We need a nozzle to go round the propeller of a small underwater thruster and raise its thrust. Take the propeller's middle as zero, with the motor behind.

The propeller is 149 mm across, its blades reach 12 mm either way, and its 40 mm hub starts at 20 mm behind. The motor's front cap has a flat face 85 mm across at 56 mm behind, with a boss 36 mm across standing 16 mm out of it. The 12 mm shaft passes through. Four M4 screws hold the nozzle to that face on a 77 mm circle. Four more M4 heads, 7 mm across, already stand on the same circle, each 25 degrees clockwise from one of ours, seen from the propeller.

Some units sit in a 176 mm well. Thrust is up to 235 N either way, in sea water, with the odd knock. Quantity: 84 a year.

The ring, its struts and a faired centre are one awkward shape, and 84 a year won't pay for a mould. I print it in PA12 powder, which needs no supports and doesn't corrode.

The ring is 80 mm long. Its bore is a parallel 152 mm round the blades, 1.5 mm clear of the tips, and flares to 161 mm at the motor end and 156 mm at the other. The outside is 168 mm at most, 4 mm clear of the well.

To keep that 1.5 mm even all round, the 36.1 mm pilot that fits the cap's boss is milled afterwards, with the ring held in the jaws. Printed at full size, the pilot would leave nothing to mill, so the program draws it as it is printed, 34 mm across and 15 mm deep, with 1.05 mm to spare a side. If it ended just as deep as the boss is high, 16 mm, the boss could touch bottom before the flange seats, and the nylon would then take the clamping. It is therefore milled to 36.1 mm and 16.5 mm deep. That cut takes away the printed chamfer at the mouth, so a new one of 0.8 mm is cut there, to clear the corner at the boss's foot. Four struts, 5 mm thick and set edge-on to the flow, join ring and centre.

Nylon creeps under a screw head. The 6 mm flange therefore has slots 6.3 mm wide for steel sleeves that take the clamping. Four 9 mm slots clear the cap's own screw heads.

The part in CadQuery (millimetres):

```python
"""Nozzle."""

import cadquery as cq

NOZZLE_D = 168
NOZZLE_BORE = 152
NOZZLE_L = 80
HUB_D = 40
BODY_D = 85
BODY_PCD = 77
TUBE_FRONT = -62
FLANGE_T = 6
BOSS_D, BOSS_END = 36, -40
NOSE_SCREW_ANGLE, SLEEVE_D = 20, 6  # the nose cap has screws of its own; the nozzle's bear on steel sleeves


def revolved(*corners):
    """A revolve about Z through corners (diameter, z); a third value rounds that corner, or chamfers it if negative."""
    points = [(c[0] / 2, c[1]) for c in corners]
    sketch = cq.Sketch().face(cq.Wire.makePolygon([cq.Vector(u, v, 0) for u, v in points], close=True))
    for d, z, size in (c for c in corners if len(c) > 2):
        corner = sketch.reset().vertices(cq.selectors.NearestToPointSelector((d / 2, z, 0)))
        sketch = corner.fillet(size) if size > 0 else corner.chamfer(-size)
    return cq.Workplane("XZ").placeSketch(sketch.reset()).revolve(360, (0, 0, 0), (0, 1, 0))


def slots(z, angle, width, height):
    """Four radial slots on the screw circle, from z upwards."""
    return (
        cq.Workplane("XY", origin=(0, 0, z))
        .polarArray(BODY_PCD / 2 + 4, angle, 360, 4)
        .slot2D(8 + width, width)
        .extrude(height)
    )


NOZZLE_PILOT, PILOT_END = BOSS_D - 2, BOSS_END - 1  # as printed; then milled to 36.1 across and 16.5 deep, with a new 0.8 chamfer at the mouth

face, half = TUBE_FRONT + FLANGE_T, NOZZLE_L / 2

ring = revolved(
    (NOZZLE_BORE, -half + 18, 40),
    (NOZZLE_D - 7, -half, 1.5),
    (NOZZLE_D, -half, 1.5),
    (NOZZLE_BORE + 8, -half + 20, 40),
    (NOZZLE_BORE + 9, half, 1),
    (NOZZLE_BORE + 4, half, 1),
    (NOZZLE_BORE, 16, 60),
)
hub = revolved(
    (NOZZLE_PILOT, face, -0.8),
    (BODY_D, face),
    (BODY_D, face + FLANGE_T, 8),
    (HUB_D + 2, -22),
    (16, -22),
    (16, PILOT_END),
    (NOZZLE_PILOT, PILOT_END),
)
rib = (
    cq.Workplane("XZ")
    .polyline([
        (24, face + 2),
        (40, face + 2),
        (NOZZLE_D / 2 - 3, -half + 3),
        (NOZZLE_BORE / 2 + 2, -22),
        (24, -32),
    ])
    .close()
    .extrude(2.5, both=True)
)

part = ring.union(hub)
for angle in range(0, 360, 90):
    part = part.union(rib.rotate((0, 0, 0), (0, 0, 1), angle))

part = part.cut(slots(face + FLANGE_T, 45, 10, 20))
for angle, width in ((45, SLEEVE_D + 0.3), (NOSE_SCREW_ANGLE, 9)):  # for the sleeves, and round the heads of the nose cap's screws
    part = part.cut(slots(face, angle, width, FLANGE_T + 14))

result = part
```
